A portable loadbreak tool anchors on a 9.5 mm steel hook rod at the top of an outdoor fuse cutout, and this bracket holds that rod; 100,000 a year are needed. It is clamped up against the flat underside of a steel pad, 24 mm wide, by an M10 carriage bolt with a 4 mm long square neck, while the tip of an M6 screw reaches 4 mm below the pad 22 mm ahead of the bolt; from the bolt and that underside, the rod's cross piece, with 21 mm of straight length, lies 79.3 mm ahead and 62 mm down. The tool pulls down with 200 N at 139 mm ahead, the closing fuseholder stops against the cross piece, and a live spring leaf, 38 mm wide, slopes down above the bracket from 14.5 mm up at 42 mm ahead to 24.5 mm down at 82 mm ahead while the fuseholder is closed, drops by 5 mm at 107 mm ahead when it opens, and must stay clear.

The tool's pull bends the bracket most at the bolt, where the hole weakens it. So it is a 38 × 4.76 mm strip of S355, stamped and bent in a progressive die: 200 × 139 / (27 × 4.76² / 6) = 273 MPa, under the yield of 355. S355 also welds well, and the rod is welded on before galvanising.

- **Square hole:** 11 mm, wide enough for a galvanised neck. It holds the bolt, so the nut is tightened from above with one spanner. The 4 mm neck stays within the thickness.
- **Screw hole:** 6.6 mm. The screw's tip stands in it and keeps the bracket from turning.
- **Heel:** 16 mm behind the bolt, it bears up on the pad when the tool pulls down.
- **Sloping middle:** a square corner would run into the leaf. With the fuseholder closed, the slope passes about 5.5 mm under it. When the fuseholder opens, the leaf turns down about its bend by 5 / (107 − 42) = 0.077 rad, which takes 46 × 0.077 = 3.5 mm and leaves about 2 mm. That is why the slope's front corner lies 25.5 mm down on the strip's middle line: 3 mm higher, it would leave only about 0.2 mm, while an error of 1° in the bracket's first bend moves the slope's front end by 0.6 mm.
- **Front leg:** upright, down to 69 mm, so that it backs the whole height of the rod. The bends have 7.5 mm inside radii.

CAD program (build123d, mm):

```python
"""Hook bracket."""

from build123d import *

SQUARE_HOLE, BRACKET_SQUARE = 10.6, 11  # square_punch's default, not used here, and the hole for the bolt's galvanised ISO 8678 neck
SCREW_X = 22
SCREW_HOLE = 6.6
BRACKET_T, BRACKET_W, BRACKET_R, BRACKET_FACE = 4.76, 38, 7.5, 74.5
CORNER = 3
BRACKET_PATH = [(-16, -BRACKET_T / 2), (45, -BRACKET_T / 2), (BRACKET_FACE - BRACKET_T / 2, -25.5), (BRACKET_FACE - BRACKET_T / 2, -69)]  # the slope clears the dropped leaf


def bent(path, t, width, radius, corner):
    """A strip along a middle line, with rounded corners at its ends."""
    with BuildPart() as strip:
        with BuildSketch(Plane.XZ):
            with BuildLine():
                FilletPolyline(path, radius=radius + t / 2)
            trace(line_width=t)
        extrude(amount=width / 2, both=True)
        if corner:
            ends = [(x, y, z) for x, z in (path[0], path[-1]) for y in (-width / 2, width / 2)]
            fillet([strip.edges().sort_by_distance(end)[0] for end in ends], corner)
    return strip.part


def square_punch(size=SQUARE_HOLE):
    """The hole for a carriage bolt's neck."""
    with BuildPart() as punch:
        with BuildSketch():
            RectangleRounded(size, size, 1)
        extrude(amount=BRACKET_T + 1, both=True)
    return punch.part


with BuildPart() as bracket:
    add(bent(BRACKET_PATH, BRACKET_T, BRACKET_W, BRACKET_R, CORNER))
    add(square_punch(BRACKET_SQUARE), mode=Mode.SUBTRACT)
    with Locations((SCREW_X, 0, 0)):
        Hole(SCREW_HOLE / 2)

result = bracket.part
```
